- On a boom's hose trolley, nine of these stand in an arc and turn the water hose back on itself.
- Datum: the spool's own axis, halfway between two sheet plates that are 45 mm apart.
- The hose is 33 mm outside, and its centre passes 40 mm from the axis.
- The next spool's axis can be as near as 72 mm.
- Inside run two 6001 ball bearings (12 x 28 x 8 mm), side by side at mid-height, on bushes with 16 mm shoulders.
- The hose bends 22.5° at most here and is pulled with up to 120 N, so it presses with about 47 N.
- It passes at 8 m/min, wet and gritty.
- 1,080 a year; no mould.

The hose must not flatten or climb out. I cut a round cove of 19 mm radius, a little wider than the hose's 16.5 mm, so the hose is cradled but not pinched. The root is 47 mm across: 23.5 + 16.5 puts the hose's centre at the required 40 mm.

The rims are 70 mm across, which leaves 2 mm to the nearest spool. Their edges are still 3.5 mm thick. At 42 mm long, the spool clears each plate by 1.5 mm.

Acetal is smooth on rubber and does not rust. The two bearings press into a 27.9 mm seat against a lip, and a circlip groove keeps them there. The lip's 22 mm bore clears the bush's shoulder. Between seat and root about 9.5 mm of plastic remains, ample for 47 N.

Seat and rims are turned in one chucking, and a button tool forms the cove.

The part in FreeCAD (millimetres):

```python
"""Spool. z runs along its axis from the end face at the seat's mouth; the datum, halfway between the plates, is at z = 21."""

import FreeCAD as App
import Part
from FreeCAD import Vector

BEARING_W = 8
SEAT_D = 27.9
LIP_D = 22
CIRCLIP_D = 29.4
CIRCLIP_W = 1.3
SPOOL_D = 70
SPOOL_ROOT = 47
SPOOL_L = 42
SPOOL_COVE = 19


def turn(corners):
    """Revolves a half section (radius, z) about z."""
    points = [Vector(r, 0, z) for r, z in corners]
    face = Part.Face(Part.makePolygon(points + points[:1]))
    return face.revolve(Vector(0, 0, 0), Vector(0, 0, 1), 360)


def bearing_seat(length, bearings):
    """The inside of a wheel, sheave or spool, from its lip at z = length down to the mouth of the seat at z = 0."""
    depth = (length + bearings * BEARING_W) / 2
    return [(LIP_D / 2, length), (LIP_D / 2, depth), (SEAT_D / 2, depth), (SEAT_D / 2, 0.5), (SEAT_D / 2 + 0.5, 0)]


def circlip_groove(length, bearings):
    """Its radius, and the z of its flank at the bearing."""
    return CIRCLIP_D / 2, (length - bearings * BEARING_W) / 2


def housing(outside, length, bearings):
    radius, z = circlip_groove(length, bearings)
    body = turn([*outside, *bearing_seat(length, bearings)])
    return body.cut(Part.makeCylinder(radius, CIRCLIP_W, Vector(0, 0, z - CIRCLIP_W)))


spool = housing([(SPOOL_D / 2, 0), (SPOOL_D / 2, SPOOL_L)], SPOOL_L, 2)
spool = spool.cut(Part.makeTorus(SPOOL_ROOT / 2 + SPOOL_COVE, SPOOL_COVE, Vector(0, 0, SPOOL_L / 2)))

result = spool
Part.show(result)
```
